This is the housing of a hand-operated needle valve between an oven chamber and its vacuum pump. Datum: the valve's axis and the control panel's rear face.

- It is clamped in the 1.5 mm panel, through an 18.4 mm hole, by a 3 mm thick M18 x 1 nut in front.
- The stainless stem has an M12 x 1 thread 12 mm long, and an 8 mm needle with a 60° point, cut off flat at 3.5 mm across. It lifts 4 mm. The open seat must offer 30 mm².
- Sealing rings, 14 mm across and 9.5 high in all, surround the stem in front. An M18 x 1 nut presses them through a 0.5 mm wave washer and must follow their wear.
- Two R 1/4 taper fittings enter up to 11 mm: one from the side, 29 mm behind the panel, one from the rear.
- The side elbow turns rearward, with its middle 16 mm out from the valve's side. Its 17 mm nut lies 46 to 60 mm back and needs a spanner.
- Solvent vapour, 1 mbar.
- 500 a year.

The side fitting sets the size. It may enter 11 mm, and must not touch the 4 mm radius of the needle. Hexagon bar of 32 mm leaves 16 - 11 = 5 mm; bar of 30 would leave none to spare. The hexagon also gives a flat for the port and a grip for a spanner.

C360 brass turns and taps well, and does not gall against a stainless stem. Two chuckings do the turning, and the side port is tapped in a jig.

The seat is a 60° cone round a 6.4 mm orifice, which passes 32 mm². Lifted 4 mm, the needle's flat tip stands 0.8 mm clear of the seat and leaves as much round it; a full point would leave only 29 mm². The seat lies 36 mm back, just clear of the side port's thread. The M12 thread is 18 mm long, so the stem stays fully engaged throughout its lift.

In front, the box for the rings is 14 mm across and 8 deep. The rings stand 1.5 mm proud, so the nut can follow their wear. A sloped mouth lets the packing in uncut.

Behind the seat the body is turned down to 22 mm, which leaves about 11 mm beside the elbow's nut for a spanner.

The part in CadQuery (millimetres):

```python
"""Vacuum valve body."""

from math import cos, radians, tan
import cadquery as cq

DRILL_ANGLE = 118
HEX_FACE, HEX_SLOPE = 0.98, tan(radians(30))  # a hexagon's chamfer starts at this share of its flats
THREAD_CHAMFER = 0.7
SPARE_THREAD = 2
SEAT_WIDTH, SEAT_ANGLE = 0.4, 60
OUTLET_WALL = 4.5  # between the seat and the end port
SEAL_LEAD = (0.3, 0.8)  # depth and length of the slopes that the packing passes

pipe, tap_drill = 13.16, 11.8  # ISO 7-1 thread of the valve's ports: diameter, tap drill
pipe_tapped = 16  # to the tap's tip, which leads the full thread by two turns
pipe_drilled = 18.5
side_port = 29  # behind the valve's shoulder
outlet = 22  # across the round end, which leaves room for a spanner on the elbow's nut
body_flats = 32  # across flats
seat = 36  # behind the valve's shoulder
bonnet = 18
bonnet_length = 15
packing = 14
d, pitch = 12, 1
thread_end = 9  # of the shut stem, behind the valve's shoulder
orifice = 6.4 / 2

hexagon_length = seat + OUTLET_WALL
end = -(hexagon_length + pipe_drilled)
ledge = bonnet_length - 8  # where the packing washer lies, over the valve's shoulder


def on_cone(r):
    """The point (r, z) of the cone that seat and needle share."""
    return r, (r - orifice - SEAT_WIDTH) / tan(radians(SEAT_ANGLE / 2)) - seat


def disc(d, z0, z1):
    return cq.Workplane("XY", origin=(0, 0, z0)).circle(d / 2).extrude(z1 - z0)


def turned(*corners):
    """Revolves the profile (r, z) about z."""
    return cq.Workplane("XZ").polyline(corners).close().revolve(360, (0, 0), (0, 1))


def drill_point(d):
    return d / 2 / tan(radians(DRILL_ANGLE / 2))


def hexagon(flats, z0, z1):
    """A length of hexagon bar, chamfered at both ends, with its corners on x."""
    face, corner = HEX_FACE * flats / 2, 0.6 * flats
    chamfered = (corner - face) * HEX_SLOPE
    return (
        cq.Workplane("XY", origin=(0, 0, z0))
        .polygon(6, flats / cos(radians(30)))
        .extrude(z1 - z0)
        .intersect(turned((0, z0), (face, z0), (corner, z0 + chamfered), (corner, z1 - chamfered), (face, z1), (0, z1)))
    )


# The packing box, (r, z) from the bonnet's top
r, (drop, lead) = packing / 2, SEAL_LEAD
box_profile = [(r + drop, bonnet_length), (r, bonnet_length - lead), (r, ledge)]

body = (
    hexagon(body_flats, -hexagon_length, 0)
    .union(disc(bonnet, 0, bonnet_length))
    .union(disc(outlet, end, -hexagon_length))
    .faces("<Z or >Z")
    .edges()
    .chamfer(THREAD_CHAMFER)
    .cut(turned((0, bonnet_length), *box_profile, (0, ledge)))
    .cut(disc(d, -thread_end - SPARE_THREAD, ledge))
    .cut(disc(d - pitch, -seat, 0))
)

# Seat and orifice
body = body.cut(turned((0, -seat), on_cone(orifice + SEAT_WIDTH), on_cone(orifice), (orifice, end), (0, end)))

# Side port to the chamber, end port to the pump: both Rp 1/4
port = turned(
    (0, 0),
    (pipe / 2, 0),
    (pipe / 2, pipe_tapped),
    (tap_drill / 2, pipe_tapped),
    (tap_drill / 2, pipe_drilled),
    (0, pipe_drilled + drill_point(tap_drill)),
)
body = body.cut(port.rotate((0, 0, 0), (1, 0, 0), 90).translate((0, body_flats / 2, -side_port)))
body = body.cut(port.translate((0, 0, end)))

result = body
```
